A rubber blade, 6 mm thick and 631 mm wide, is held against the underside of a steel plate by five M5 studs. They stand in one row at 0, ±140 and ±280 mm from the middle and are 16 mm long. Nuts alone would pull into the rubber, so the grip has to be spread.

The blade's front edge lies 20 mm ahead of the stud row, and a channel starts 14 mm beyond that edge. Behind the row, the rubber must be free to bend from about 30 mm on. Side walls are 632 mm apart.

Two 30 W vibrators shake the plate, and wet mortar runs over everything. The blade is changed on site with a spanner. Plan for 300 pieces a year.

A flat strip under the nuts is all this takes. I cut it by laser from 2 mm 304, because it sits in wet mortar and has to come off again when the blade wears.

It is 40 mm wide with the holes in the middle. Its front edge is then flush with the rubber's, and 20 mm behind the studs the blade is free to bend. The length of 610 mm reaches 25 mm past the outer studs and stays 11 mm off each side wall.

Five 6 mm holes go over the M5 studs. Rubber and strip take up 8 of the studs' 16 mm, which leaves enough for lock nuts; those hold against the vibrators. The corners have a 2 mm radius.

CAD program (build123d, mm):

```python
"""Scraper clamp."""

from build123d import *

SKIN_T = 2
TROUGH_IN = 316
TROWEL_HALF = TROUGH_IN - 1
SCRAPER_X1 = -152
SCRAPER_STUD_X = -172
SCRAPER_STUD_YS = (-280, -140, 0, 140, 280)
length = 2 * TROWEL_HALF - 20
width = 2 * (SCRAPER_X1 - SCRAPER_STUD_X)
t = SKIN_T
holes = SCRAPER_STUD_YS
d = 6

with BuildPart() as part:
    with BuildSketch():
        RectangleRounded(length, width, 2)
        with Locations(*[(x, 0) for x in holes]):
            Circle(d / 2, mode=Mode.SUBTRACT)
    extrude(amount=t)

result = part.part
```
